Everything a 600 kg vacuum lifter carries hangs from one upright plate, 400 of which are needed a year. Its datum is the centre of the lifting eye, a weld-on ring of 10 mm wire with a 50 mm bore that lies in the plate's plane and takes 6.5 kN upward. Two sloping legs are welded to its opposite faces 5 mm below the datum, each between 40 and 125 mm to either side of the centre line. At 146 mm to either side, a safety chain of 6 mm wire, 7.8 mm wide inside its links, must drop in by hand and hold at any link, with the held link's centre 9 mm below the datum; a falling slab may load each side once with about 24 kN.

The main loads act in the plate's own plane, so a flat S355 blank of 6 mm, laser cut, is enough. A round crown of 50 mm radius leaves 14.9 mm of steel above the ring. Sheared on two sections, that is 6.5 kN / (2 x 14.9 x 6) = 36 MPa. The ring's round wire also spares the sling a sharp plate edge.

The plate is 326 wide, with an ear at each end. Each ear has a slot 7.5 wide, open at the top: a link on edge drops in with 1.5 mm of play, and the next link, lying across, can't pull through.

The falling slab sizes the ears. They hang 7 mm below the straight edge beside them, leaving 21 mm under each slot. There, 24 kN over 21 x 6 mm is 190 MPa in shear, just under the 205 MPa at which S355 yields. A catch may open the slots slightly, so the ears need inspection after one.

The part in build123d (millimetres):

```python
"""Apex plate. Carries the eye; each ear has a slot that takes one chain link on edge.

Drawn lying flat, with Y up and the eye's centre at X = Y = 0; the heights below count from the lifted slab's top face."""

from build123d import *

THICK = 6
WELD_GAP = 0.5
EYE_Z, EYE_BORE, EYE_WIRE = 530, 50, 10
APEX_BOTTOM, APEX_HALF, APEX_CROWN_R, APEX_BELLY_R = 497, 163, 50, 45
APEX_ROOF = [(APEX_HALF, 531), (133, 536), (44, 562)]
EAR_BOTTOM, EAR_ROOT = 490, (130, 115)  # each ear hangs below the plate
CHAIN_Y, CHAIN_SLOT, CHAIN_Z = 146, 7.5, 521
CHAIN_WIRE = 6
CHAIN_INSIDE = 7.8

half = [(y, z - EYE_Z) for y, z in [(EAR_ROOT[1], APEX_BOTTOM), (EAR_ROOT[0], EAR_BOTTOM), (APEX_HALF, EAR_BOTTOM), *APEX_ROOF]]
slot_foot = CHAIN_Z - CHAIN_INSIDE / 2 - CHAIN_WIRE - EYE_Z
with BuildPart() as part:
    with BuildSketch() as sketch:
        Polygon(*half, *[(-y, z) for y, z in reversed(half)], align=None)
        fillet([v for v in sketch.vertices() if abs(v.X) > APEX_HALF - 1], 9)
        with BuildSketch(mode=Mode.PRIVATE) as crown:
            Circle(APEX_CROWN_R)
            split(bisect_by=Plane.ZX)
        add(crown.sketch)
        Circle(APEX_BELLY_R)
        with Locations((0, 0.1 - WELD_GAP)):  # the ring bears on the crown and has its play below
            Circle(EYE_BORE / 2 + EYE_WIRE + WELD_GAP, mode=Mode.SUBTRACT)
        with Locations((-CHAIN_Y, slot_foot + 20), (CHAIN_Y, slot_foot + 20)):
            SlotOverall(40, CHAIN_SLOT, rotation=90, mode=Mode.SUBTRACT)
    extrude(amount=THICK)

result = part.part
```
